A winch's ratchet pawl is held in its settings by a spring, and this part links the two. Datum: the middle of the edge that presses down into the notch in the pawl's back, y up along the spring's line.

The pawl swings on a 10.4 mm sleeve, which your part must straddle. Over the full throw the sleeve's centre moves from x 9.1 to x -9.1, and lies 13 to 15.2 mm below the datum. The part has 2.4 mm between the wall and a 2 mm washer; beyond the washer comes the 4 mm thick pawl. At one end of the throw a 24 mm bush flange in the same plane has its centre at x 25.7, y -27.7.

The spring, of 1.2 mm wire, hooks on 43.5 mm below the datum with a half loop of 2.8 mm inner radius, and pulls with 34 to 47 N in the settings and up to about 55 N between them. The pressing edge slides in a greased notch, and midway through the throw it drops into a seat there, 8 mm wide at the floor. 60,000 a year.

Only 2.4 mm is free beside the washer, so the part is a flat plate of 1.5 mm sheet with a window for the sleeve. Two tabs bent the same way do the work.

The upper tab, 7.5 mm wide and 9.5 mm long, reaches over washer and pawl and presses in the notch. At 55 N it bends to only about 85 MPa, so mild DC01 is strong enough. Its edge slides under load, though, so the part is case-hardened.

The window spans x -16.5 to 16 and narrows to a rounded point nearly 27 mm down, leaving the sleeve free over the whole throw. The plate's lower right side is cut away at a slant and passes the bush flange with 1.4 mm to spare.

The lower tab is 7 mm wide with a 3.5 mm neck. The spring's loop sits in the neck and can't slide off.

A progressive die makes it complete, with 1.2 mm inside bends. Zinc plating follows hardening.

The part in FreeCAD (millimetres):

```python
"""Yoke. Its outer face is z = 0; tab and foot point to -z."""

import FreeCAD as App
import Part
from FreeCAD import Vector


def mirrored(half):
    return half + [(-x, y, r) for x, y, r in half[::-1] if x]


YOKE_T, YOKE_BEND, YOKE_H, TAB_W, TAB_L = 1.5, 1.2, 43.5, 7.5, 9.5
FOOT_W, FOOT_L, FOOT_NECK, FOOT_NECK_AT = 7, 9, 3.5, 4.5  # the spring's loop hangs on the neck
YOKE_STEM = mirrored([(FOOT_W / 2, -31, 3), (FOOT_W / 2, YOKE_BEND - YOKE_H, 0)])
YOKE_PLATE = [(21, -1.5, 8), (21, -13.5, 8), *YOKE_STEM, (-21.5, -17, 10), (-21.5, -1.5, 10)]  # cut back where it swings past the bush
YOKE_WINDOW = [(16, -6.5, 4.5), (16, -14.5, 5), (0, -28, 5), (-16.5, -16, 7), (-16.5, -6.5, 5.5)]


def prism(points, direction):
    return Part.Face(Part.makePolygon(points + points[:1])).extrude(direction)


def fillet_at(shape, point, radius):
    """Fillet the edge whose middle is nearest to point."""
    edge = min(shape.Edges, key=lambda e: e.CenterOfMass.distanceToPoint(point))
    return shape.makeFillet(radius, [edge])


def rounded(corners):
    """A plate, YOKE_T thick, from corners (x, y, radius)."""
    plate = prism([Vector(x, y, 0) for x, y, r in corners], Vector(0, 0, -YOKE_T))
    for x, y, r in corners:
        if r:
            plate = fillet_at(plate, Vector(x, y, -YOKE_T / 2), r)
    return plate


part = (
    rounded(YOKE_PLATE)
    .fuse(Part.makeBox(TAB_W, 1, YOKE_T, Vector(-TAB_W / 2, -YOKE_BEND - 1, -YOKE_T)))
    .cut(rounded(YOKE_WINDOW))
)

for y, way, width, length in ((0, 1, TAB_W, TAB_L), (-YOKE_H, -1, FOOT_W, FOOT_L)):
    profile = [
        (y - way * YOKE_BEND, 0),
        (y + way * YOKE_T, 0),
        (y + way * YOKE_T, -length),
        (y, -length),
        (y, -YOKE_T),
        (y - way * YOKE_BEND, -YOKE_T),
    ]
    bend = prism([Vector(-width / 2, py, pz) for py, pz in profile], Vector(width, 0, 0))
    bend = fillet_at(bend, Vector(0, y + way * YOKE_T, 0), YOKE_BEND + YOKE_T - 0.01)
    bend = fillet_at(bend, Vector(0, y, -YOKE_T), YOKE_BEND - 0.01)
    part = part.fuse(bend)

neck = Part.makeCylinder(
    (FOOT_W - FOOT_NECK) / 2,
    YOKE_T,
    Vector(FOOT_W / 2, -YOKE_H - YOKE_T, -FOOT_NECK_AT),
    Vector(0, 1, 0),
)

result = part.removeSplitter().cut(neck).cut(neck.mirror(Vector(0, 0, 0), Vector(1, 0, 0))).removeSplitter()
Part.show(result)
```
